This is the rear half of the housing for a switch's snap mechanism, 30,000 a year. The datum is the axis of a cross shaft with 25 mm journals; the front half meets the part in that plane, and two 2.9 mm tapping screws from it reach 11 mm behind, one 43.8 mm above and 12.4 mm to the right, the other diagonally opposite. An actuator turns about a front-to-back axis on a 14.2 mm boss that ends 30.45 mm behind. Its two arms, 17.5 to 21.5 mm behind, narrow from 9.5 mm at their back to 9.3 mm at their front, and must stop 45 degrees either side of upright against 12 N m. Two spring guides, 21.7 to 23.7 mm behind, turn on its pins 12 mm from its axis and must not slip off to the back. Spring seats pivot 40 mm above and below on 4.8 mm trunnions, which reach from 30.3 to 32.9 mm behind and push outward with 245 N each. Switch poles stand on both sides, 37 mm apart. A 4 mm tie bolt crosses 35 mm above and 11 mm behind; 35 mm below and 11 mm behind, the left pole has a 5.1 mm locating hole, 4.4 mm deep, and the right one a 7.4 mm hole, 3.5 mm deep. An earthed plate lies 34 mm behind.

Bearings, stops and locating pins in one piece call for a moulding. Glass-filled PA6 is stiff enough for the springs, and it insulates between live poles. It must be a flame-retardant V-0 grade, PA6-GF30 V0, as the plain one burns.

The frame is a box open at the front, 37 x 100 mm and 32.5 mm deep, with walls near 2 mm. Its side walls end in half-round bearings of 25.2 mm, so the cross shaft is simply laid between the two halves. A ring on the floor, bored 14.25 mm, carries the actuator.

One wedge with 45 degree flanks stops the arms at both ends of travel. They land about 11.6 mm from the axis: 12 N m / 11.6 mm = 1,030 N on roughly 4 x 4 mm, or 65 MPa. That is high for this plastic and should be tested. It also holds only for arms that lie flat on the flanks. The arms narrow toward the front by 1.5 degrees a side: on flanks with the usual 0.6 degrees of draft, which narrow that way too, they land on their rear edges with 0.15 mm still open at the front, and the peak is well above 65 MPa. The flanks therefore widen toward the front by 1.5 degrees. Two fixed cores from the back form them, and leave triangular windows with 4.4 mm legs in the floor. These part the flanks from the floor, so the wedge is held by its nose, its sides and the side wall, and the test must cover that too.

The trunnions turn in 5.05 mm holes through the back wall: 245 N / (4.8 x 2 mm) = 26 MPa. Hollow spigots of 5 and 7.3 mm line up the poles, and the tie bolt has 4.6 mm holes.

CAD program (build123d, mm):

```python
"""Lower frame, the rear half: origin on the cross shaft's axis, X to the right, Y up, Z to the front."""

from math import radians, sin
from build123d import *

WALL, DRAFT, PLAY = 2, 0.6, 0.2
MECH_W = 37
THROW = 90
BACK = -32.5
BODY_H = 44
TIE = (-11, 35)
TUBE_D = 7.9
TUBE_SUNK = 3.5
DOWEL_D = 5
DOWEL_SEAT = 4.4
CAP_H = 50
TAPPING_L = 13  # screws that join the two frames
JOURNAL_R = 12.5
MECH_SIDE = MECH_W / 2
MECH_IN = MECH_SIDE - WALL
HOOK_W = 10
HOOK_Z = 19.5
FRAME_SCREW = (12.4, 43.8)
CRANK_R = 12
ARM_W = 9.6
ARM_DRAFT = 1.5  # the actuator's arms narrow toward the front
PLATE_Z = (-21.5, -17.5)
BOSS_D = 14.2
GUIDE_T = 2
PIVOT_Y = 40
TRUNNION_D = 4.8
STRUT_Z = PLATE_Z[0] - PLAY - GUIDE_T / 2


def opposite(point):
    return [point, (-point[0], -point[1])]


def both_halves(points):
    """Closes the upper half of an outline with its mirror image."""
    return points + [(x, -y, *r) for x, y, *r in reversed(points) if y]


def outline(points):
    """A polygon; a third number rounds that corner."""
    with BuildSketch() as sketch:
        with BuildLine():
            Polyline([p[:2] for p in points], close=True)
        make_face()
        for x, y, r in (p for p in points if len(p) == 3):
            fillet(sketch.vertices().sort_by_distance((x, y, 0))[0], r)
    return sketch.sketch


def rect(x0, x1, y0, y1, *r):
    return outline([(x0, y0, *r), (x1, y0, *r), (x1, y1, *r), (x0, y1, *r)])


def circles(d, *centres):
    with BuildSketch() as sketch:
        with Locations(*centres or [(0, 0)]):
            Circle(d / 2)
    return sketch.sketch


def sector(r0, r1, start, end):
    with BuildSketch() as sketch:
        with BuildLine():
            outer = CenterArc((0, 0), r1, start, end - start)
            inner = CenterArc((0, 0), r0, start, end - start)
            Line(inner @ 0, outer @ 0)
            Line(inner @ 1, outer @ 1)
        make_face()
    return sketch.sketch


def pad(sketch, start, end, plane=Plane.XY, draft=DRAFT, mode=Mode.ADD):
    """Extrudes a sketch between two levels of a plane, narrowing by the draft."""
    base, way = plane.offset(start), plane.z_dir * (end - start)
    for face in sketch.faces():
        body = Solid.extrude(base * face, way)
        sides = [f for f in body.faces() if abs(f.normal_at().dot(base.z_dir)) < 0.5]
        add(body.draft(sides, Plane(base.origin, z_dir=way), draft) if draft else body, mode=mode)


def pocket(sketch, start, end, plane=Plane.XY, draft=DRAFT):
    pad(sketch, start, end, plane, draft, Mode.SUBTRACT)


def mechanism_outline(less=0):
    return rect(-MECH_SIDE + less, MECH_SIDE - less, -CAP_H + less, CAP_H - less, 2.5 - less * 0.75)


def frame_sides(way, depth):
    """Flat faces for the poles on the lower (-1) or upper (1) frame, each with a spigot that lines its pole up"""
    spigot = way * TIE[1], -way * TIE[0]
    for side, d, length in ((-1, DOWEL_D, DOWEL_SEAT), (1, TUBE_D - 0.6, TUBE_SUNK)):
        pad(rect(-BODY_H, BODY_H, 0, depth), side * (MECH_SIDE - 1), side * MECH_SIDE, Plane.YZ, 0)
        pad(circles(d, spigot) - circles(d - 3, spigot), side * MECH_SIDE, side * (MECH_SIDE + length - 0.5), Plane.YZ)


def frame_side_holes(way):
    """Holes through both side walls of the lower (-1) or upper (1) frame."""
    with BuildPart() as holes:
        pad(circles(4.6, (-way * TIE[1], -way * TIE[0])), MECH_SIDE + 1, MECH_IN - 1, Plane.YZ)
        if way > 0:
            pad(rect(-HOOK_W / 2 - PLAY, HOOK_W / 2 + PLAY, HOOK_Z - 3.3, HOOK_Z + 0.1), MECH_SIDE + 1, MECH_IN - 1, Plane.YZ)
        mirror(about=Plane.YZ)
    return holes.part


floor, (sx, sy) = BACK + WALL, FRAME_SCREW
with BuildPart() as frame:
    pad(mechanism_outline(), 0, BACK)
    frame_sides(-1, BACK)
    pocket(mechanism_outline(WALL - 0.1), 0, floor)
    # Bearing of the actuator, and a rail that keeps the spring guides on their pins
    pad(circles(BOSS_D + 4), floor, floor + 3.5)
    pocket(circles(BOSS_D + 0.05), floor + 3.5, floor)
    for turn in (90, 270):
        pad(sector(CRANK_R - 4.2, CRANK_R - 3, turn - 55, turn + 55), floor + 3.5, STRUT_Z - GUIDE_T / 2 - PLAY)
    # Wedge that stops the actuator's arms at OFF and at ON
    apex = -ARM_W / 2 / sin(radians(THROW / 2))
    pad(rect(-MECH_IN - 0.5, apex - 3.3, -6.2, 6.2), PLATE_Z[1], floor - 0.5, draft=-DRAFT)
    # Cores from the back, through windows in the floor, form its flanks, which widen toward the front so that the arms lie flat
    for way in (1, -1):
        pocket(outline([(apex - 2.8, way * 2.45), (apex - 7.2, way * 6.85), (apex - 2.8, way * 6.85)]), BACK, PLATE_Z[1] + 1, draft=ARM_DRAFT)
    pocket(outline(both_halves([(apex - 5.4, 2.4), (apex - 7.2, 4.2), (-MECH_IN + 0.3, 4.2)])), BACK, PLATE_Z[1] - WALL)
    pocket(circles(TRUNNION_D + 0.25, *opposite((0, PIVOT_Y))), BACK, floor)
    for end in (Rot(), Rot(Z=180)):
        pad(end * rect(sx - 3, MECH_IN + 0.5, sy - 3, CAP_H - 1.5, 1.5), 0, floor - 0.5, draft=-DRAFT)
    pocket(circles(2.5, *opposite(FRAME_SCREW)), 0, 1 - TAPPING_L)
    pocket(circles(5.4, *opposite((sx + 1.2, sy + 1.2))), BACK, -TAPPING_L - 0.5)
    pocket(circles(2 * JOURNAL_R + PLAY), -MECH_W, MECH_W, Plane.YZ, 0)
    add(frame_side_holes(-1), mode=Mode.SUBTRACT)

result = frame.part
```
